- Carries a concealed stop valve's handle assembly on the buried cartridge. Datum: the cartridge's shoulder.
- The cartridge has an M20 × 1.5 outside thread, 9 mm long from the shoulder.
- A cover with an M24 × 1.5 inside thread screws on from the front, until its inner end face meets the tube 72 mm from the shoulder.
- For shallow walls the fitter saws up to 25 mm off the front, then tightens the tube with a spanner. The cover's rear mouth, 25.4 mm in bore and 12 mm deep, then starts 3 mm from the shoulder.
- Turning inside: a 12 mm coupling from 10 to 30 mm, an 8 mm rod, and a circlip 16.2 mm across near the front.
- Worst load: 250 N sideways, 131 mm from the shoulder.
- Damp wall cavity. 12,000 a year.

The tube is turned from drawn C360 brass tube, since most of it is a plain bore. That bore is 18 mm, which clears the circlip by 0.9 mm a side.

The foot is 25 mm across, to enter the cover's 25.4 mm mouth after sawing, and 14 mm long. It holds 10 mm of M20 thread with 2.5 mm of wall outside it, and a run-out in front.

From there the M24 thread runs to the front end, so any cut leaves a usable thread. The two spanner flats, 21 mm apart, run just as far; short flats at the front would be sawn off. They leave 1.5 mm of wall and about two thirds of the thread.

The weakest section is the 21.8 mm relief next to the foot: 250 N × 117 mm on about 530 mm³ is 55 MPa, which brass bears easily.

The model, in CadQuery:

```python
"""Threaded tube."""

import cadquery as cq

EDGE = 0.3
THREAD_D, VALVE_THREAD_D, PITCH = 24, 20, 1.5
RELIEF_W, RELIEF_D, THREAD_CHAMFER = 3, 21.8, 1
VALVE_DEPTH = 26
TUBE_BORE, TUBE_FOOT_D, TUBE_FOOT_L, VALVE_THREAD_L = 18, 25, 14, 10
TUBE_AF = 21  # spanner flats all along the thread, so that they outlast the saw
SLEEVE_L = 54
SPIGOT_L = 10
SLEEVE_AT = 2
BONNET_AT = SLEEVE_AT + SLEEVE_L
TUBE_AT = -VALVE_DEPTH
TUBE_L = BONNET_AT - SPIGOT_L - TUBE_AT  # the cover is a sleeve with a bonnet screwed into its front; the tube's end tightens against the bonnet's spigot, the cover's inner end face

tube = (
    cq.Workplane("XZ")
    .polyline([
        (TUBE_BORE / 2, 0), (TUBE_FOOT_D / 2, 0), (TUBE_FOOT_D / 2, TUBE_FOOT_L), (RELIEF_D / 2, TUBE_FOOT_L),
        (RELIEF_D / 2, TUBE_FOOT_L + RELIEF_W), (THREAD_D / 2, TUBE_FOOT_L + RELIEF_W),
        (THREAD_D / 2, TUBE_L - THREAD_CHAMFER), (THREAD_D / 2 - THREAD_CHAMFER, TUBE_L),
        (TUBE_BORE / 2, TUBE_L),
    ])
    .close()
    .revolve(360, (0, 0, 0), (0, 1, 0))
    .faces("<Z").workplane()
    .cboreHole(VALVE_THREAD_D - PITCH, VALVE_THREAD_D, VALVE_THREAD_L,
               depth=VALVE_THREAD_L + RELIEF_W)  # the thread's run-out
    .faces("<Z").edges().chamfer(EDGE)
)

flats = (
    cq.Workplane("XY", origin=(0, 0, TUBE_FOOT_L))
    .pushPoints([((TUBE_AF + THREAD_D) / 2, 0), (-(TUBE_AF + THREAD_D) / 2, 0)])
    .rect(THREAD_D, THREAD_D)
    .extrude(TUBE_L)
)

result = tube.cut(flats)
```
